Two of these go on every window frame, one above and one below the leaf, to catch the lock's rods: 600 a year. Measure along the rod from the leaf's edge, and up from the frame's room face.

The rod is 8 mm square. With the leaf home, its underside is 3 up and its top 11 up. Shot, it ends at 18. Its top falls 5° from -2 onward, and its last 6 mm are bevelled at 25°. It may arrive up to 3.5 mm too high, when the leaf is still ajar, and must be drawn down as it slides. Side to side it can be a millimetre out.

At the lower position there is wood to fix to only from 2 to 18. Wind lifts the rod against this piece with 215 N. It is in view from the room and gets damp air. No casting dies.

A bridge over the rod does the job, with its roof as the working face. The roof is a 5 degree ramp, from 10.65 mm up where the rod enters to 9.25 at the far end, so it lies flat on the rod's wedge instead of touching at a corner. The rod's bevelled tip passes under the entry with the leaf 3.5 mm ajar.

I mill it from brass bar, which slides well on steel, resists damp and looks right polished. The ramp is cut with the piece on an angle plate. It is 16 mm long, all that the wood allows, 37 wide and 15 high. The opening is 11 mm, giving the rod 1.5 mm each side.

The roof is at least 4.35 mm thick: 215 N over a 14 mm span bends it with 0.75 N m, about 15 MPa. Two countersunk 3.5 x 30 mm screws, one in each 4 mm foot, share the pull and reach 26 mm into the wood.

The part in CadQuery (millimetres):

```python
"""Keeper. A bridge whose roof is a ramp: it comes down along y, as the rod's wedge does.

y = 0 is the keeper's middle, 10 mm out from the leaf's edge; z = 0 is the frame's room face.
"""

from math import radians, tan
import cadquery as cq

SIDES = -1, 1
FIT, GAP = 0.2, 2  # play of a screw in its hole; room round a leaf
STILE_SCREW_D = 3.5
RAIL = 70
BOTTOM_RAIL = 80
PANEL_H, LOUVRE_H, GLAZED_H = 225, 300, 645
LOUVRE_Z = BOTTOM_RAIL + PANEL_H + RAIL
GLAZED_Z = LOUVRE_Z + LOUVRE_H + RAIL
LEAF_H = GLAZED_Z + GLAZED_H + RAIL
ROD = 8
ROD_OUT = 18
WEDGE_L, WEDGE_ANGLE = 20, 5  # self-locking
PLATE_T = 3
SADDLE_L, SADDLE_H, SADDLE_WALL, FOOT_T, FOOT_W = 16, 15, 3, 4, 10
KEEPER_WAY = 11
ROD_REACH = LEAF_H / 2 + ROD_OUT
KEEPER_Y = LEAF_H / 2 + GAP + SADDLE_L / 2
WEDGE_Y = ROD_REACH - WEDGE_L
KEEPER_ROOF = PLATE_T + ROD - (KEEPER_Y - WEDGE_Y) * tan(radians(WEDGE_ANGLE))


def saddle_screws(way):
    return [s * (way / 2 + SADDLE_WALL + FOOT_W / 2) for s in SIDES]


def saddle(way, screw_d):
    hump = way + 2 * SADDLE_WALL
    upright = (True, True, False)
    feet = cq.Workplane("XY").box(hump + 2 * FOOT_W, SADDLE_L, FOOT_T, centered=upright)
    return (
        feet.union(cq.Workplane("XY").box(hump, SADDLE_L, SADDLE_H, centered=upright))
        .copyWorkplane(cq.Workplane("XY", origin=(0, 0, FOOT_T)))
        .pushPoints([(x, 0) for x in saddle_screws(way)])
        .cskHole(screw_d + FIT, 2 * screw_d + FIT, 90)
    )


# The way under the ramp, drawn from the side and open at both ends
drop = SADDLE_L * tan(radians(WEDGE_ANGLE))
way = (
    cq.Workplane("YZ")
    .polyline(
        [
            (-SADDLE_L, -FOOT_T),
            (SADDLE_L, -FOOT_T),
            (SADDLE_L, KEEPER_ROOF - drop),
            (-SADDLE_L, KEEPER_ROOF + drop),
        ]
    )
    .close()
    .extrude(KEEPER_WAY / 2, both=True)
)

result = saddle(KEEPER_WAY, STILE_SCREW_D).cut(way)
```
